A wire feeder of 3.8 kg rides on a robot's arm and is live at welding potential, while the arm is earthed; this part joins the two and keeps them apart electrically. Four M6 posts, 45 mm high, stand on the arm. With one as origin, the others are at x −50, y 0; x 0, y −46; and x −32, y −30 mm. The feeder's base covers x −44 to 42 and y −76 to 48, with M6 threads at x −34 and 4, y −66 and 38. Its underside has recesses, 22 mm wide and 10 mm deep, over the posts. The arm accelerates hard, and spatter flies about. 400 are needed yearly.

No screw may touch both sides. Two separate sets of four do that: one holds the plate to the posts, the other holds the feeder to the plate, and only plastic joins them.

Flame-retardant glass-epoxy laminate (FR4) insulates, is strong under shaking and takes up little water. The plate is milled from 8 mm sheet, with eight plain 6.6 mm holes and no threads in the plastic. Acetal could be laser-cut and would save about 40 g of the plate's 175 g, but it burns on once spatter has lit it, and creeps under the screws until they lose their grip. The laminate goes out by itself and hardly creeps. The screws are tightened to 6 Nm: each then pulls with about 5 kN, which is 95 MPa under a post's 10 mm hexagon, about a quarter of what the laminate bears.

The post screws' heads and washers stand 7.6 mm above the plate, three of them inside the feeder's recesses, with 2.4 mm of air over them. The fourth stands in the open beside the base, its earthed washer 5 mm from the live feeder, where spatter can bridge the gap. Once tightened, and before the feeder goes on, this head and its washer are therefore covered with silicone sealant. The feeder's own screw heads hang below, about 37 mm above the face that the posts stand on, and 24 mm from the arm where its round elbow housing comes nearest. The closest pair of screws, one from each set, is 20 mm apart on centres. The outline follows the feeder's base and bulges on one side to take in the post that lies outside it.

CAD program (build123d, mm):

```python
"""Feeder plate. The post that the brief takes as origin is at x -128, y 4; the feeder lies on the face z = 0, the posts end at z = 8."""

import math
from build123d import *

X, Y, Z, ORIGIN = Vector(1, 0, 0), Vector(0, 1, 0), Vector(0, 0, 1), Vector(0, 0, 0)
CLEAR = {3: 3.4, 4: 4.5, 5: 5.5, 6: 6.6, 8: 9, 10: 11, 16: 17, 20: 22}
HORN_FACE = 12
FEEDER_PLATE_T = 8  # flame-retardant glass-epoxy laminate (FR4), milled
FEEDER_POSTS = [Vector(x, HORN_FACE, z) for x, z in ((-178, 4), (-128, 4), (-128, -42), (-160, -26))]  # the first one's screw head is covered with silicone sealant
FEEDER_SCREWS = [(x, z) for x in (-162, -124) for z in (-62, 42)]


def facing(at, way, x=None):
    """The plane through a point that looks along way."""
    return Plane(at, x_dir=x or (Y if abs(way.X) > 0.99 else X - way * way.X), z_dir=way)


def moved_in(corners, inset):
    """Corners (u, v) or (u, v, radius) of the outline that runs inset inside the given one, counterclockwise."""
    points = [Vector(*c[:2]) for c in corners]
    hand = math.copysign(1, sum(a.cross(b).Z for a, b in zip(points, points[1:] + points[:1])))
    moved = []
    for before, point, after, corner in zip(points[-1:] + points, points, points[1:] + points[:1], corners):
        a, b = (point - before).normalized(), (after - point).normalized()
        radius = max(corner[2] - inset * hand * math.copysign(1, a.cross(b).Z), 1) if len(corner) > 2 else 0
        point += Z.cross(a + b) * (hand * inset / (1 + a.dot(b)))
        moved.append((point.X, point.Y, radius))
    return moved[::int(hand)]


def outline(corners, plane=Plane.XY, inset=0):
    """A sketch through corners, drawn inset inside them."""
    corners = moved_in(corners, inset)
    with BuildSketch() as sketch:
        Polygon(*[(u, v) for u, v, _ in corners], align=None)
        for u, v, radius in corners:
            if radius:
                fillet(sketch.vertices().sort_by_distance((u, v))[0], radius)
    return plane * sketch.sketch.face()


def spin(profile, at=ORIGIN, way=Z, mode=Mode.ADD):
    """Revolves a profile of (radius, height) corners about the line through at."""
    plane = facing(at, way)
    revolve(outline(profile, Plane(at, x_dir=plane.x_dir, z_dir=-plane.y_dir)), Axis(at, way), mode=mode)


def rod(d, start, end, at=ORIGIN, way=Z, bore=0, mode=Mode.ADD):
    spin([(bore / 2, start), (d / 2, start), (d / 2, end), (bore / 2, end)], at, way, mode)


def cutter(cut):
    """What one feature takes away, about its spot."""
    r = cut.d / 2
    with BuildPart() as part:
        if cut.kind == "face":
            rod(cut.d, 0, cut.depth, way=cut.way, bore=cut.more)
        elif cut.kind == "bore":
            width, angle = cut.lead
            spin([(0, -cut.depth), (r, -cut.depth), (r, -width / math.tan(math.radians(angle))), (r + width, 0), (0, 0)], way=cut.way)
        elif cut.kind == "cone":
            spin([(0, -r), (r, 0), (0, 0)], way=cut.way)
        elif cut.kind == "drill":
            rod(cut.d, -cut.depth, 1, way=cut.way)
        elif cut.kind == "slot":
            with BuildSketch(facing(cut.more / 2, cut.way, cut.more.normalized())):
                SlotCenterToCenter(cut.more.length, cut.d)
            extrude(amount=-cut.depth)
        else:
            core = round(cut.d - (cut.pitch - 0.01 if cut.kind == "tap" else 0.2 if cut.d <= 13 else 0.5), 1) / 2
            spin([(0, -cut.more), (core, -cut.more), (core, -cut.depth), (r, -cut.depth), (r, 1), (0, 1)], way=cut.way)
    return part.part.solid()


def machine(cuts):
    for cut in cuts:
        tool = cutter(cut)
        add([tool.moved(Location(spot)) for spot in cut.spots], mode=Mode.SUBTRACT, clean=False)


corners = [(-86, 52, 8), (-172, 52, 12), (-196, 4, 20), (-172, -72, 12), (-86, -72, 8)]
thickness = FEEDER_PLATE_T
holes = [(CLEAR[6], [(p.X, p.Z) for p in FEEDER_POSTS] + FEEDER_SCREWS)]
cuts = ()

with BuildPart() as part:
    with BuildSketch():
        add(outline(corners))
        for d, places in holes:
            with Locations(*places):
                Circle(d / 2, mode=Mode.SUBTRACT)
    extrude(amount=thickness)
    machine(cuts)

result = part.part
```
